Each of a drone's four arms carries a small antenna for 2.4 and 5.8 GHz, and this part houses it. We need 80,000 a year, and one part should suit all four arms.

The antenna is a flat upright carrier. Measured from the arm's roof it is 17.3 mm high, and it tapers from 12.7 x 4.1 at the roof to 5.5 x 2.0 at its top. Its cable leaves downward into the arm.

The arm's roof is 1.7 thick and has a slot running along the arm, 15.1 long and 6.5 wide at the height of the roof in the slot's middle. The slot widens downward: for each mm of depth by 0.26 at the end toward the body, 0.16 at the outer end and 0.06 on each side. Parts go into it from inside the arm, before the arm's lower half is fitted. The roof climbs along the slot by 22.5° on the front arms and 24.3° on the rear ones, while the antenna stands vertical. Propellers pass overhead, so stay within 40 mm of the roof. Rain, sun and the propellers' downwash reach the part from outside.

Radio waves must pass, so metal and carbon filler are out. PC-ABS, injection moulded, is tough enough for knocks and needs only 1.1 mm walls. It must be a UV-stabilised grade, as the plain one turns brittle in the sun.

The shape follows the antenna: a hollow blade with round edges, 15 x 6.4 at the roof and about 7 x 4 at the top, 19 high. That taper also frees the mould's core, and the thin, rounded section keeps drag in the downwash low. The cavity leaves a few hundredths round the carrier, which is enough to bond it.

The foot goes on below roof level into the slot and widens with it, with 0.05 all round for adhesive, so the joint locates itself and seals. The fin is pushed up from inside the arm, as its foot is too long to enter from above. I cut the foot at 23°, between the two roof slopes. The error is at most 1.3°, or 0.4 mm over the fin's length, and it is hidden in the slot. One mould then serves all four arms. The open foot lets the cable straight down.

The model, in CadQuery:

```python
"""Arm fin."""

import cadquery as cq

FIN_H = 19
FIN_FOOT = -2.4
FIN_SLOPE = 23


def fin_skin(wall=0, foot=-9):
    def level(z):
        chord, thick = 15 - 0.42 * z - 2 * wall, 6.4 - 0.12 * z - 2 * wall
        section = cq.Sketch().rect(chord, thick).vertices().fillet(0.42 * thick).reset()
        return section.moved(cq.Location(cq.Vector(0.05 * z, 0, z)))

    return cq.Workplane("XY").placeSketch(level(foot), level(FIN_H - 1.5 * wall)).loft(ruled=True)


def fin_foot(z):
    """All above a plane that slopes as the arms do."""
    return (
        cq.Workplane("XY")
        .rect(700, 700)
        .extrude(300)
        .rotate((0, 0, 0), (0, 1, 0), -FIN_SLOPE)
        .translate((0, 0, z))
    )


result = (
    fin_skin()
    .faces(">Z")
    .edges()
    .fillet(1.4)
    .intersect(fin_foot(FIN_FOOT))
    .cut(fin_skin(1.1))
)
```
